Two scissor frames, one at each side of a small lift, must rise together. This part forms the outer arm of both frames and ties them. Datum: the axle's axis and the mid-plane between the frames.

- It swings from 6° to 61° above the horizontal on a fixed 3 mm steel axle, between bosses whose faces are 30.5 mm from the mid-plane.
- M3 pivots cross each arm 35 and 70 mm from the axle. Inner links rub against it there, 26.6 mm from the mid-plane.
- Each pivot's friction comes from two O-rings, 2.8 × 1 mm, squeezed from 2.0 to 1.5 mm under a 5.7 mm screw head or a 5.5 mm nut. The cap's underside is 30.3 mm from the mid-plane. The rings turn with this part.
- When shut, a parallel link's edge lies 3.9 mm from the arm's centreline.
- Loads: 325 N mm of twist from one frame to the other; 520 N mm of bending at the 35 mm pivot, or twice that if one side bears it all.
- Indoors, 2,000 strokes; two a year.

Twist between the frames is what could break a glued joint here, so both arms and the rod are one PLA print. It is made lying and solid, so that the layers run through all three.

The arms are 7 mm wide and 3.6 mm thick, which leaves 0.4 mm to the next link when shut. At the 35 mm pivot the hole and pocket leave a section modulus of about 22 mm³, so 520 N mm gives 24 MPa. Twice that gives 47 MPa, close to solid PLA's 50, and is to be tested. The 6 mm rod sees about 9 MPa.

A pocket of 5.3 × 1.4 mm at each pivot holds the O-rings. With 0.1 mm left under the cap, they are squeezed to 1.5 mm.

Lying holes print oval, so the axle runs in two bearings, 8 mm long, drilled to 3.1 mm. Between them the bore opens to 3.5 mm, with a flat-topped teardrop roof that prints without support.

The model, in CadQuery:

```python
"""Fork. Two outer links and their cross rod, about the fixed pivot's axis; it makes the front and rear scissors rise as one."""

import math
import cadquery as cq

DEPTH = 75
WALL = 4
LEAD_IN = 0.3
PITCH = 35
LINK_W = 7
LINK_T = 3.6
PIVOT_HOLE_D = 3.3  # clears M3; the O-rings make the screw turn with this part
SIDE_GAP = 3.3  # from the wall to the outer link: room for a nut and its screw's tip
ROD_D = 6
BEAD_D = 6.8
BEAD_L = 3
BEARING_D = 3.1  # drilled in each end of a fork, runs on the axle
BEARING_L = 8
RELIEF_D = 3.5  # of the rod's bore between the two bearings
RELIEF_ROOF = 1.9  # above the axis: the relief is a teardrop with a flat top, to print lying
POCKET_D = 5.3
POCKET_DEPTH = 1.4
INSIDE_Y = DEPTH / 2 - WALL
OUTER_Y = INSIDE_Y - SIDE_GAP  # outer face of the outer links
RUB_Y = OUTER_Y - LINK_T  # where the outer and the inner links lie face to face


def upright(y):
    """The side-view plane at y; its normal points to the front."""
    return cq.Workplane("XZ", origin=(0, y, 0))


# Front link
fork = (
    upright(-RUB_Y)
    .pushPoints([(-PITCH, 0)])
    .slot2D(2 * PITCH + LINK_W, LINK_W)
    .pushPoints([(-PITCH, 0), (-2 * PITCH, 0)])
    .circle(PIVOT_HOLE_D / 2)
    .extrude(LINK_T)
    .faces("|Y")
    .edges()
    .chamfer(LEAD_IN)
)

# Pockets for the O-rings at crossing and knee
pockets = (
    upright(-OUTER_Y)
    .pushPoints([(-PITCH, 0), (-2 * PITCH, 0)])
    .circle(POCKET_D / 2)
    .extrude(-POCKET_DEPTH)
)
fork = fork.cut(pockets)

bead_foot, bead_top = (BEAD_D / 2, -RUB_Y), (ROD_D / 2, BEAD_L - RUB_Y)
rod = (
    cq.Workplane("XY")
    .moveTo(0, 0)
    .lineTo(0, -RUB_Y - LEAD_IN)
    .lineTo(BEAD_D / 2, -RUB_Y - LEAD_IN)
    .lineTo(*bead_foot)
    .tangentArcPoint(bead_top, relative=False)
    .lineTo(ROD_D / 2, 0)
    .close()
    .revolve(360, (0, 0, 0), (0, 1, 0))
)
fork = fork.union(rod)

# Bore for the axle: a bearing with a lead-in at each end, and a relief
bearing_r, bearing_end = BEARING_D / 2, BEARING_L - OUTER_Y
bore = (
    cq.Workplane("XY")
    .polyline([
        (0, 0), (0, -OUTER_Y), (bearing_r + LEAD_IN, -OUTER_Y), (bearing_r, LEAD_IN - OUTER_Y),
        (bearing_r, bearing_end), (RELIEF_D / 2, bearing_end + LEAD_IN), (RELIEF_D / 2, 0),
    ])
    .close()
    .revolve(360, (0, 0, 0), (0, 1, 0))
)
eaves = RELIEF_D / 2 * math.cos(math.radians(45))
roof_x = 2 * eaves - RELIEF_ROOF
roof = (
    upright(0)
    .polyline([(-eaves, eaves), (eaves, eaves), (roof_x, RELIEF_ROOF), (-roof_x, RELIEF_ROOF)])
    .close()
    .extrude(OUTER_Y - BEARING_L - LEAD_IN)
)
fork = fork.cut(bore).cut(roof)

result = fork.mirror("XZ", union=True)
```
